Parts up to 33 mm thick are pushed into a gripper until they meet a stop face. A guard above the mouth must guide them in and protect a light-beam sensor.

Datum: the nose's flat top, 17 mm above the centre line, and the stop face.

- The nose is 32 mm wide. Two M3 screws rise from its top by 4 mm, 7 mm either side of the middle and 14 mm behind the stop.
- Sensor: 40.8 × 11 × 3.7 mm, lying across the nose and looking down. Its lens, 0.8 mm from the front edge and 15.8 mm from one end, must be over the nose's middle and 1 mm ahead of the stop. Its 1.6 mm lead leaves rearward, 3.5 mm from that same end, in a rubber sleeve 3.5 mm thick.
- Moving fingers pass beside the nose, with their tops 6 mm below the datum.
- Height available above the nose: 10.5 mm.
- Parts may arrive several millimetres high and strike the guard.

50 are needed a year.

Steel parts will strike this piece, so it is solid 303 stainless, milled from flat in two set-ups. It needs no coating that could chip.

It is 8 mm thick. A pocket 4 mm deep sinks the sensor 0.3 mm below the surface where parts slide and leaves 4 mm of steel over it. The pocket is open at one side.

In front, a ramp rises 6 mm at 41 degrees to the vertical and ends in a 2 mm lip. It pushes a high part down before it can reach the sensor.

Skirts 5 mm deep straddle the nose with 0.1 mm a side, so the guard can't twist on its two screws. They stay 1 mm above the fingers. One ends 0.5 mm behind the stop face and the other, cut short by the pocket, 9.5 mm behind it, which leaves the part to meet the stop alone.

The M3 threads are blind, so the top stays closed. A 3.2 mm square groove squeezes the lead's sleeve. One front corner is notched.

The model, in build123d:

```python
"""Upper guard.

Y points up from the nose's top, and Z rearward from the guard's rear edge, which lies 21.5 mm behind the stop face.
"""

import math
from dataclasses import dataclass
from build123d import *

PITCH = {2: 0.4, 2.5: 0.45, 3: 0.5, 4: 0.7, 5: 0.8, 6: 1, 8: 1.25}  # ISO coarse threads
NOSE_W = 32
GUARD_SCREW = (7, -52)
INNER_R = 2.1
GUARD_W, GUARD_L, GUARD_T, GUARD_R, GUARD_BACK = 52, 29.5, 8, 3, 44.5
GUARD_PAD, GUARD_SKIRT, SKIRT_L, GUARD_LIP, LIP_T, LIP_EDGE, RAMP_ANGLE = 12, 5, 21, 5, 2, 19, 41
BEAM_W = 11.6
BEAM_T = 4
LEAD_WAY = 3.2
LEAD_WAY_X = 12.3
UNDER = (Align.CENTER, Align.CENTER, Align.MAX)
CORNER = (Align.MIN, Align.MIN, Align.MIN)
TOP = (0, 1, 0)
BOTTOM = (0, -1, 0)


@dataclass(frozen=True)
class Holes:
    """One line of a hole table."""

    face: tuple  # the way that their face looks
    at: list  # centres on that face
    d: float
    depth: float
    kind: str = "drilled"  # drilled, flat, milled, reamed, bored or tapped
    through: bool = False
    head: tuple = (0, 0)  # counterbore: diameter, depth
    sink: float = 0  # countersink's diameter

    @property
    def core(self):
        """Diameter and depth of the hole that is drilled for a tap or reamer."""
        if self.kind == "tapped":
            return round(self.d - PITCH[self.d] + 0.001, 1 if self.d > 3 else 2), self.depth + 2 * PITCH[self.d]
        return round(self.d - 0.2, 1), self.depth + 0.6


def tapped(face, at, m, depth, **more):
    return Holes(face, at, m, depth, "tapped", **more)


def drill(table):
    """Cuts a hole table from the piece that is being built."""
    for holes in table.values():
        with Locations(*[Plane(p, z_dir=holes.face) for p in holes.at]):
            Cylinder(holes.d / 2, holes.depth, align=UNDER, mode=Mode.SUBTRACT)
            if holes.kind in ("tapped", "reamed") and not holes.through:
                Cylinder(holes.core[0] / 2, holes.core[1], align=UNDER, mode=Mode.SUBTRACT)
            if holes.head[1]:
                Cylinder(holes.head[0] / 2, holes.head[1], align=UNDER, mode=Mode.SUBTRACT)
            if holes.sink:
                Cone(holes.d / 2 - 0.1, holes.sink / 2, (holes.sink - holes.d) / 2 + 0.1, align=UNDER, mode=Mode.SUBTRACT)


def two(x, y, z):
    return [(-x, y, z), (x, y, z)]


def outline(corners, plane=Plane.XY):
    """A face through corners (x, y) or (x, y, radius)."""
    with BuildSketch() as sketch:
        with BuildLine():
            Polyline(*[c[:2] for c in corners], close=True)
        make_face()
        for x, y, radius in (c for c in corners if len(c) > 2):
            fillet(sketch.vertices().sort_by_distance((x, y, 0))[0], radius)
    return plane * sketch.sketch


def cut(x, y, z):
    """Takes away the box between the pairs x, y and z."""
    with Locations((min(x), min(y), min(z))):
        Box(*(abs(b - a) for a, b in (x, y, z)), align=CORNER, mode=Mode.SUBTRACT)


GUARD_SCREW_Z = GUARD_BACK + GUARD_SCREW[1]
GUARD_INSIDE = NOSE_W / 2 + 0.1
RAMP = [(GUARD_T - LIP_T, -GUARD_L), (0, (GUARD_T - LIP_T) * math.tan(math.radians(RAMP_ANGLE)) - GUARD_L), (0, -GUARD_L)]
SENSOR_ROOM = [(-GUARD_W, -GUARD_PAD), (-GUARD_W, -GUARD_PAD - BEAM_W), (GUARD_INSIDE, -GUARD_PAD - BEAM_W, INNER_R),
               (GUARD_INSIDE, -GUARD_PAD, INNER_R)]
LIP_NOTCH = [(GUARD_W, GUARD_LIP - GUARD_L), (LIP_EDGE, GUARD_LIP - GUARD_L, INNER_R), (LIP_EDGE, -2 * GUARD_L), (GUARD_W, -2 * GUARD_L)]
UPPER_GUARD_HOLES = {"screws": tapped(BOTTOM, two(GUARD_SCREW[0], 0, GUARD_SCREW_Z), 3, 5)}
holes = UPPER_GUARD_HOLES

with BuildPart() as part:
    with Locations((-GUARD_W / 2, -GUARD_SKIRT, -GUARD_L)):
        Box(GUARD_W, GUARD_SKIRT + GUARD_T, GUARD_L, align=CORNER)
    fillet(part.edges().filter_by(Axis.Z).group_by(Axis.Y)[-1], GUARD_R)
    cut((-GUARD_INSIDE, GUARD_INSIDE), (-GUARD_SKIRT, 0), (-GUARD_L, 0))  # it straddles the nose
    extrude(outline(SENSOR_ROOM, Plane.XZ.offset(GUARD_SKIRT)), GUARD_SKIRT + BEAM_T, dir=TOP, mode=Mode.SUBTRACT)
    cut((-GUARD_W, GUARD_W), (-GUARD_SKIRT, 0), (-GUARD_L, -SKIRT_L))  # the longer skirt ends behind the stop face
    extrude(outline(RAMP, Plane.YZ), GUARD_W, both=True, mode=Mode.SUBTRACT)  # leads the work in under the sensor
    extrude(outline(LIP_NOTCH, Plane.XZ), GUARD_T, dir=TOP, mode=Mode.SUBTRACT)
    cut((LEAD_WAY_X - LEAD_WAY / 2, LEAD_WAY_X + LEAD_WAY / 2), (0, LEAD_WAY), (-GUARD_PAD, 0))  # the sensor's lead
    drill(holes)

result = part.part
```
